We need the fixed shaft on which a desk arm's lower link swings. The datum is the back face of the column; distances run backward along the axis.

The column is 39 mm thick and has an 18 mm hole with a blunt point upward, flat 10.2 mm above the axis. The shaft enters from the front and may neither turn nor pull through. Behind the column come a 19 mm bore washer, 2.9 mm thick, then the link with an 18 mm bore, then a washer and a spring that pushes back with 72 N.

A sprocket stands still on the end. Its pocket is 17.8 mm round with flats 12.2 mm apart, 5 mm deep, and its floor sits at 22.2 mm. The flats face 20° above level toward the reach. An M3 × 8 screw through the 2 mm floor holds it on. A rough sideways push on the link can bend the shaft with 8.5 N m. Five a year.

A sideways push bends the shaft most where it leaves the column, with 8.5 N m. A solid 17.6 mm journal has a section modulus of 535 mm³, which gives about 16 MPa across the printed layers. I expect solid PLA to bear that without a metal shaft, but it needs a test.

A 22 mm head, 6.6 mm long, stops against the column's front and takes the spring's pull. Next comes a 39 mm teardrop section with 0.2 mm of play for glue. It fits one way only, and that sets the angle of the flats at the other end.

The journal has 0.4 mm of play in the link's bore. It ends in two flats 12 mm apart and 5.2 mm long, so the sprocket seats on the tip and not on the shoulder behind. A 4 mm hole, 12 mm deep, takes a heat-set M3 insert. Filament printing upright on the head keeps the journal round.

The model, in build123d:

```python
"""Shoulder shaft. z runs backward from the link's front face, 2.9 mm behind the column. x rises 20° above level toward the reach, so the section is turned 20° to bring its point upright."""

from build123d import *

POST_Y = 39
STUB_D, STUB_LENGTH = 22, 6.6
LINK_EDGE = 0.4
RUN_PLAY = 0.4
KEY_PLAY = 0.2
END_PLAY = 0.2
LEAD_IN = 0.5
BORE = 18
SHOULDER_BEARING = 9.8
KEY_FLATS = 12
KEY_LENGTH = 5
KEY_ANGLE = 20  # of the shoulder's flats
DROP_HEIGHT = 10.2  # the shoulder shaft lies in a blunt teardrop, which fits one way and prints without support
SPRING_FITTED = 3.5
WASHER_FITTED = 2.9
THRUST_THICK = 1  # acetal
INSERT_D = 4
INSERT_DEPTH = 12
JOURNAL = BORE - RUN_PLAY
SPROCKET_FACE = SHOULDER_BEARING + THRUST_THICK + SPRING_FITTED  # from here on, depths count from the front face of the link that turns
POST_TIP = SPROCKET_FACE + KEY_LENGTH
TOP = (Align.CENTER, Align.CENTER, Align.MAX)


def post(washer, tip, key_length):
    """Journal and flats along z, with an insert's hole in the tip. The front face of the link that turns on it lies at z = 0, a washer above its root."""
    with BuildPart(mode=Mode.PRIVATE) as pin:
        with Locations((0, 0, tip)):
            Cylinder(JOURNAL / 2, tip + washer, align=TOP)
            with GridLocations(KEY_FLATS + BORE, 0, 2, 1):
                Box(BORE, BORE, key_length + END_PLAY, align=TOP, mode=Mode.SUBTRACT)
        chamfer(pin.edges().group_by(Axis.Z)[-1], LEAD_IN)
        with Locations((0, 0, tip)):
            Hole(INSERT_D / 2, INSERT_DEPTH)
    return pin.part


def teardrop(play):
    """The shoulder shaft's section in the pedestal, with its point toward -y."""
    with BuildSketch(mode=Mode.PRIVATE) as section:
        radius = (BORE - play) / 2
        Circle(radius)
        Rectangle(radius, radius, rotation=-135, align=(Align.MIN, Align.MIN))
        with Locations((0, play / 2 - DROP_HEIGHT)):
            Rectangle(BORE, BORE, align=(Align.CENTER, Align.MAX), mode=Mode.SUBTRACT)
    return section.sketch


start = -WASHER_FITTED - POST_Y
with BuildPart() as shaft:
    with BuildSketch(Plane.XY.offset(start)):
        add(teardrop(KEY_PLAY), rotation=KEY_ANGLE)
    extrude(amount=POST_Y)
    chamfer(shaft.edges().group_by(Axis.Z)[-1], LEAD_IN)
    with Locations((0, 0, -WASHER_FITTED)):
        Cylinder(JOURNAL / 2, LEAD_IN, align=TOP)
    add(post(WASHER_FITTED, POST_TIP, KEY_LENGTH))
    with Locations((0, 0, start)):
        Cylinder(STUB_D / 2, STUB_LENGTH, align=TOP)
    chamfer(shaft.edges().group_by(Axis.Z)[0], LINK_EDGE)

result = shaft.part
```
